Design the cover for the left side of a bench machine's cabinet. It keeps hands and wet leaves out of the drive, and comes off for service with a tool.

Heights are from the base plate's top, widths from the cabinet's middle. Two posts have M6 threads at ±195.1 mm, at heights 26.2 and 198.2. The front and rear covers' inner faces stand at ±207.8. Above, the table's underside is at 243, and its skirt hangs down to 231, with its inner face 1.93 mm outside the posts' faces. The cover must reach up behind that skirt.

Staff turn the motor by hand with a 6 mm hexagon key. The motor's axis is at 39 mm toward the rear, height 133.2, and its socket lies 46 mm inside. The cover carries no load beyond knocks. It is wiped down daily. 300 a year.

The skirt leaves 1.93 mm outside the posts, so the cover has to be a flat thin sheet. I use 1.21 mm DC01, which leaves 0.7 mm to the skirt. It is laser cut and powder coated against the daily wiping.

The sheet is 414.4 × 240 mm. That leaves about 0.6 mm to the front and rear covers at each corner, and 0.24 mm over the base plate. Its top edge ends 9 mm above the skirt's lower edge, so drips from the table run down outside.

Four 6.6 mm holes take M6 screws with some play for the posts' positions. A 10 mm hole lies on the motor's axis. The key is 6.9 mm over its corners, so it has 1.5 mm of room all round to find the socket. A 13 mm hole would give it 3 mm, but would also let a finger in, and the socket spins with the motor only 46 mm behind, where ISO 13857 asks for 120 mm behind a round hole of that size. Behind a 10 mm hole it asks for only 20 mm. Being flat, the piece needs no bending and no tooling.

The part in OpenSCAD (millimetres):

```openscad
// Left panel. X runs to the rear from the cabinet's middle, Y up from the sheet's lower edge, Z inward from its outer face.
// The heights in PANEL_Z, SIDE_TOP, PANEL_SCREW_Z and MOTOR count from the bench, 24.76 below the base plate's top.

$fn = 96;

T1 = 1.21;
T25 = 25.4;
CLEAR_6 = 6.6;
CASE_Y = 209;
PANEL_Z = 25;
SIDE_TOP = 265;
PANEL_GAP = 1.8;
PANEL_SCREW_Z = [51, 223];
POST_Y = CASE_Y - T1 - T25 / 2;
HAND_HOLE_D = 10;  // passes the 6 mm key; a wider hole would let a finger reach the socket
MOTOR = [39, 158];  // in line with the hand-turning hole
eps = 0.01;

module oblong(x0, x1, y0, y1, r) {
    offset(r) offset(delta = -r)
        translate([x0, y0]) square([x1 - x0, y1 - y0]);
}

module bore(d, z0, z1, places) {
    for (p = places)
        translate([p[0], p[1], z0 - eps])
            cylinder(d = d, h = z1 - z0 + 2 * eps);
}

module panel_sheet(half, top, screw) {
    difference() {
        linear_extrude(T1)
            oblong(PANEL_GAP - half, half - PANEL_GAP, 0, top - PANEL_Z, 1);
        bore(CLEAR_6, 0, T1, [for (i = [-1, 1], z = PANEL_SCREW_Z) [i * screw, z - PANEL_Z]]);
    }
}

difference() {
    panel_sheet(CASE_Y, SIDE_TOP, POST_Y);
    bore(HAND_HOLE_D, 0, T1, [MOTOR - [0, PANEL_Z]]);
}
```
